- Carries a row of clip-on modular devices in a steel box.
- Its section is set by EN 60715: top hat, 35 x 7.5 mm, 1 mm thick.
- Datum: the middle of the row. Devices fill x = -144 to 144 mm; a clamped end stop 8 mm wide follows at each end.
- Supports with M4 threads stand behind it at x = -157, 0 and 157, on the rail's centre line.
- The right-hand thread takes a hexagon pillar, 8 mm across flats, in place of a screw; it must stay reachable with the devices on.
- The box is 374 mm wide inside, and cables pass at both ends.
- Dry, indoors; no painting after cutting.
- 50,000 a year.

The standard leaves only length, holes and material open. Galvanised DX51D strip is punched flat, roll formed and cut to length, so its faces need no coating afterwards.

The row with its stops ends at x = ±152. The rail runs on to ±167, which makes it 334 mm long. That puts the end holes 5 mm outside the stops, where the pillar can be turned with the devices in place, and leaves 10 mm of rail beyond each hole's centre. To the box's sides 20 mm stay free for cables.

The three holes are 5 mm for M4, which takes up 0.5 mm of error in any direction between the welded supports. The middle screw ends up under the devices, so they have to come off before it can be reached.

The model, in OpenSCAD:

```openscad
// Rail.

$fn = 96;

PILLAR_X = 157;
T = 1;
RAIL_W = 35;
RAIL_H = 7.5;
RAIL_CROWN = 27;
RAIL_R = 0.8;
RAIL_L = 334;
RAIL_SCREW_X = [-PILLAR_X, 0, PILLAR_X];
RAIL_HOLE = 5;

// Centres of the bends in y and z
CROWN_BEND = [RAIL_CROWN / 2 - T - RAIL_R, T + RAIL_R];
FLANGE_BEND = [RAIL_CROWN / 2 + RAIL_R, RAIL_H - T - RAIL_R];

// Points of a quarter circle or other arc from angle a to angle b
function arc(centre, r, a, b, n = $fn / 4) =
    [for (i = [0:n]) let (t = a + (b - a) * i / n) centre + r * [cos(t), sin(t)]];

// Right half of the hat section in y and z
half = concat(
    arc(CROWN_BEND, RAIL_R + T, -90, 0),
    arc(FLANGE_BEND, RAIL_R, 180, 90),
    [[RAIL_W / 2, RAIL_H - T], [RAIL_W / 2, RAIL_H]],
    arc(FLANGE_BEND, RAIL_R + T, 90, 180),
    arc(CROWN_BEND, RAIL_R, 0, -90)
);
RAIL_LINE = concat(half, [for (i = [len(half) - 1:-1:0]) [-half[i][0], half[i][1]]]);

module rail() {
    rotate([90, 0, 90])
        linear_extrude(RAIL_L, center = true)
            polygon(RAIL_LINE);
}

// Screw holes
module holes() {
    for (x = RAIL_SCREW_X)
        translate([x, 0, 0])
            cylinder(d = RAIL_HOLE, h = 3 * T, center = true);
}

difference() {
    rail();
    holes();
}
```
